Two mast rollers on each side guide a stacker's carriage. The part in question holds one side's pair; we need 600 a year.

Datum: rear face of the carriage plate (y = 0) and the lower roller's axis (z = 0). Both axes are at y = 65, the upper one at z = 310. Each roller hub has a 25 mm pilot and two M10 threads, 24 above and below its axis, and bears on the part's outer face. The part joins the carriage plate, which is solid here from z = -58 to 122. Cross bars meet its inner face at z = -48 to 2 and at z = 68 to 88.

At full load each roller pushes with 15 kN along y, the two in opposite directions. Mast ties pass at y = 125. If the chains let the carriage down too far, this part must land on the truck's leg, whose top is at z = -62 at the lowest working position.

The upper roller sits 188 above the carriage plate's top, so the part is a cantilever there: 15 kN x 188 = 2.8 kNm. I cut it from 20 mm S355 plate, 107 deep. The section modulus is 20 x 107^2 / 6 = 38,200 mm3, which gives 74 MPa.

The depth of 107 leaves 18 to the mast ties. The part is 417 high, and its front edge slopes back above the carriage plate, where the moment falls.

Laser cutting suits the outline, but not the roller seats. The 25 mm pilot holes are drilled and reamed in line after the carriage is welded, so weld shrinkage can't put them out of line. It can still tilt the rollers, as each hub is clamped against the outer face. So a facing tool on the same bar must skim that face true, 70 across, round each pilot hole. The pilots take the 15 kN, and the M10 screws only clamp.

The lower edge is at z = -61. It stays 1 above the leg in normal use and lands flat if the carriage overruns. Free corners have radius 30.

The model, in FreeCAD:

```python
"""Cheek. Carries two mast rollers, each on a pilot and two screws.

The brief's y = 0 and z = 0 lie at y = 25 and z = 262 here.
"""

import FreeCAD as App
import Part
from FreeCAD import Vector

SIDES = (-1, 1)
RIGHT = Vector(1, 0, 0)
CLEAR = {3: 3.4, 4: 4.5, 5: 5.5, 6: 6.6, 8: 9, 10: 11, 12: 13.5}  # ISO 273 medium
PLATE_T = 25
PLATE_Z = 146
PLATE_STEPS = [(360, PLATE_Z), (388, 190), (388, 342), (320, 342), (307, 384), (161, 384), (147, 416)]
CHEEK_T = 20
CHEEK_Z = (201, 618)
MAST_Y = 90
ROLLER_Z = (262, 572)
HUB_PILOT = 25
HUB_SCREWS = 48


def holes(shape, d, points, way, depth):
    return shape.cut([Part.makeCylinder(d / 2, depth, Vector(*p), way) for p in points])


(z0, z1), back = CHEEK_Z, MAST_Y + 42
corners = [(PLATE_T, z0), (back, z0), (back, z1), (MAST_Y - 42, z1), (PLATE_T, PLATE_STEPS[4][1])]
profile = Part.makePolygon([Vector(0, y, z) for y, z in corners + corners[:1]])
cheek = Part.Face(profile).extrude(RIGHT * CHEEK_T)

# Round the corners that stand clear of the plate
rounded = [e for e in cheek.Edges if e.BoundBox.XLength > CHEEK_T / 2 and e.CenterOfMass.y > PLATE_T + 1]
cheek = cheek.makeFillet(30, rounded)

cheek = holes(cheek, HUB_PILOT, [(0, MAST_Y, z) for z in ROLLER_Z], RIGHT, CHEEK_T)
cheek = holes(cheek, CLEAR[10], [(0, MAST_Y, z + s * HUB_SCREWS / 2) for z in ROLLER_Z for s in SIDES], RIGHT, CHEEK_T)

result = cheek
Part.show(result)
```
